A 28.6 mm tube crosses a drone's body midway between two plates that are 48 mm apart, and carries a rotor arm at each end. Your part ties the tube to both plates. Two stand on each side, 52 mm apart along the tube.

Each plate has two 4.5 mm holes for M4 screws at each part, 19 mm either side of the tube's axis. The tube has 4.1 mm holes in its top and bottom walls for a 4 × 12 mm dowel. The front tube stands upright; the rear one is turned 10° about its own axis, and the same part must serve both. Full thrust loads one part with about 0.8 kN across the tube, and the pair shares 3 N m of twist. It is never taken apart. 480 a year.

Since the joint is permanent, the part is a closed block, with no split to weaken it. Its 28.65 mm bore leaves 0.05 mm for adhesive. At 48 × 48 mm it fills the gap between the plates, and each plate has its own pair of M4 threads, so neither relies on screws passing through the other.

It is milled from 6061-T6, outline and bore in one set-up, so the tube lies true to both plate faces. The threads are 10 mm deep and end about 7 mm from the bore.

Two dowel holes make one block fit both ends: one square to the plates, the other 10° off. Half of 3 N m at the tube's 14.3 mm radius is 105 N, which shears the dowel with 8 MPa. The block is 10 mm thick, so 3 mm stands each side of the dowel and of the threads.

The part in FreeCAD (millimetres):

```python
"""Root clamp. The tube, here called the socket, lies along Z; +Y is up and +X points to the drone's nose."""

import math
import FreeCAD as App
import Part
from FreeCAD import Vector

SIDES = (-1, 1)
PITCH = {3: 0.5, 4: 0.7, 5: 0.8, 6: 1.0, 12: 1.5}
DOWEL_PRESS = 0.02
BAY_H = 48
REAR_CANT = 10  # a dowel sets the rear socket at this angle, so that the arms themselves carry no lean
SOCKET_D = 28.6
ROOT_W = 48
ROOT_T = 10
ROOT_BOLT = 19
BOND = 0.05  # play on the diameter of a bonded seat


def polar(r, angle):
    return r * math.cos(math.radians(angle)), r * math.sin(math.radians(angle))


def drill(body, holes):
    for at, along, d, depth, blind in holes:
        body = body.cut(Part.makeCylinder(d / 2, depth, at, along))
        if blind:
            body = body.cut(Part.makeCylinder((d - PITCH[d]) / 2, depth + 3 * PITCH[d], at, along))
    return body


# at, along, d, depth, blind
ROOT_THREADS = [(Vector(s * ROOT_BOLT, e * BAY_H / 2, ROOT_T / 2), Vector(0, -e, 0), 4, 10, True) for s in SIDES for e in SIDES]
ROOT_DOWELS = [(Vector(*polar(BAY_H / 2 + 1, angle), ROOT_T / 2), Vector(*polar(-1, angle), 0), 4 - DOWEL_PRESS, 12, False) for angle in (-90, 90 - REAR_CANT)]  # front, rear

part = Part.makeBox(ROOT_W, BAY_H, ROOT_T, Vector(-ROOT_W / 2, -BAY_H / 2, 0))
part = part.makeFillet(1, [e for e in part.Edges if e.BoundBox.ZLength > ROOT_T / 2])
part = part.cut(Part.makeCylinder((SOCKET_D + BOND) / 2, ROOT_T))
part = drill(part, ROOT_THREADS + ROOT_DOWELS)

result = part
Part.show(result)
```
